- Input gear of a 3:1 planetary stage, carried directly by the motor's shaft.
- Datum: the motor's mounting face, x = 0, with x toward the gearbox.
- Shaft: 7.992 mm, ends at x = 20.6. A 2 x 2 x 16 key lies in it from x = 3.6 to 19.6, its top 4.8 mm from the axis.
- Three planets of 18 teeth, module 0.6, 20°, thinned by 0.015 mm, at 16.2 mm centre distance, from x = 9 to 21.
- Free room: 24 mm across, from x = 1.6 to 21.6.
- The shaft may stand up to 0.05 mm off the gearbox axis, and the mesh must not bind.
- Torque up to 8.3 N m in both directions, 257 N at each planet; 1,000 rpm in grease.
- The motor is lowered in blind, with the planets already in place.
- It must not shift along the shaft. Yearly need: 10,000.

Three to one with 18-tooth planets makes this a 36-tooth gear, 22.8 mm over the tips. The teeth are 12.5 mm wide and end flush with the shaft. Behind them an 18 mm hub, 5.5 long, carries an M3 set screw that bears on the key and stops the gear from sliding. The hub is smaller than the 20.1 mm root circle, so the hob runs out over it.

It is 16MnCr5: turned, hobbed, broached for the key, tapped, then case-hardened on the teeth. The bore is ground true to them.

Each tooth is thinned by 0.035 mm. With the planets' 0.015 mm the mesh closes only at 0.05 / (2 tan 20°) = 0.07 mm of offset, more than the shaft can show. The keyway lies under a tooth gap with 5 mm of steel above it. A long bevel on the front tooth ends finds the planets when the motor is lowered in.

CAD program (CadQuery, mm):

```python
"""Sun gear. z runs along the brief's x; z = 0 is the end of the hub, at x = 2.6 there. The keyway lies on the program's own +x, which points out from the axis, under a tooth gap, and the set screw bears on the key."""

import math
import cadquery as cq

M3 = 3
MOTOR_SHAFT_D = 8
SUN_KEY_W = 2
SUN_KEYWAY_DEPTH = 1
MODULE, PRESSURE_ANGLE = 0.6, 20
SUN_TEETH = 36
SUN_THINNING = 0.035
TOOTH_CHAMFER = 0.3
SUN_W, SUN_HUB_D, SUN_HUB_L, SUN_HUB_R = 12.5, 18, 5.5, 0.8
SET_SCREW_AT = 2.9


def polar(r, angle):
    return r * math.cos(math.radians(angle)), r * math.sin(math.radians(angle))


def turned(*points):
    """A profile of (radius, z) points, revolved about z."""
    return cq.Workplane("XZ").polyline(points).close().revolve(360, (0, 0, 0), (0, 1, 0))


def tooth_flank(teeth, foot_r, tip_r, thinning, steps=4):
    """An involute flank as (radius, degrees from the tooth's middle)."""
    pitch_r, alpha = MODULE * teeth / 2, math.radians(PRESSURE_ANGLE)
    base_r = pitch_r * math.cos(alpha)
    at_base = (math.pi * MODULE / 2 - thinning) / (2 * pitch_r) + math.tan(alpha) - alpha
    first, last = (math.sqrt(max((r / base_r) ** 2 - 1, 0)) for r in (foot_r, tip_r))
    rolls = [first + (last - first) * k / steps for k in range(steps + 1)]
    return [(base_r * math.hypot(1, t), math.degrees(at_base - t + math.atan(t))) for t in rolls]


def toothed_outline(teeth, flank, root_r):
    """Teeth with that flank, the first on +x, with round roots between them."""
    pitch = 360 / teeth
    (foot_r, foot), (tip_r, tip) = flank[0], flank[-1]
    outline = cq.Workplane("XY").moveTo(*polar(foot_r, -foot))
    for middle in (pitch * k for k in range(teeth)):
        outline = (
            outline
            .spline([polar(r, middle - a) for r, a in flank[1:]], includeCurrent=True)
            .threePointArc(polar(tip_r, middle), polar(tip_r, middle + tip))
            .spline([polar(r, middle + a) for r, a in reversed(flank[:-1])], includeCurrent=True)
            .threePointArc(polar(root_r, middle + pitch / 2), polar(foot_r, middle + pitch - foot))
        )
    return outline.close()


def tip_radius(teeth):
    return MODULE * (teeth / 2 + 1)


def spur_outline(teeth, thinning):
    root_r = MODULE * (teeth / 2 - 1.25)
    return toothed_outline(teeth, tooth_flank(teeth, root_r + 0.35 * MODULE, tip_radius(teeth), thinning), root_r)


bore, hub, tip, top, c = MOTOR_SHAFT_D / 2, SUN_HUB_D / 2, tip_radius(SUN_TEETH), SUN_HUB_L + SUN_W, TOOTH_CHAMFER
shoulder = hub + SUN_HUB_R + 0.1

teeth = (
    spur_outline(SUN_TEETH, SUN_THINNING)
    .extrude(SUN_W)
    .rotate((0, 0, 0), (0, 0, 1), 180 / SUN_TEETH)
    .translate((0, 0, SUN_HUB_L))
    .cut(turned((tip - 2 * c, top), (tip + c, top - 3 * c), (tip + c, top)))  # leads the teeth into mesh
)
body = (
    cq.Workplane("XZ")
    .lineTo(hub - c, 0)
    .lineTo(hub, c)
    .lineTo(hub, SUN_HUB_L - SUN_HUB_R)
    .tangentArcPoint((hub + SUN_HUB_R, SUN_HUB_L), relative=False)
    .lineTo(shoulder, SUN_HUB_L)
    .lineTo(shoulder, top)
    .lineTo(0, top)
    .close()
    .revolve(360, (0, 0, 0), (0, 1, 0))
)
keyway = cq.Workplane("XY").box(bore + SUN_KEYWAY_DEPTH, SUN_KEY_W, top, centered=(False, True, False))
set_screw = cq.Workplane("YZ").center(0, SET_SCREW_AT).circle(M3 / 2).extrude(shoulder)

result = (
    teeth
    .union(body)
    .cut(turned((0, 0), (bore + c, 0), (bore, c), (bore, top - c), (bore + c, top), (0, top)))
    .cut(keyway)
    .cut(set_screw)
)
```
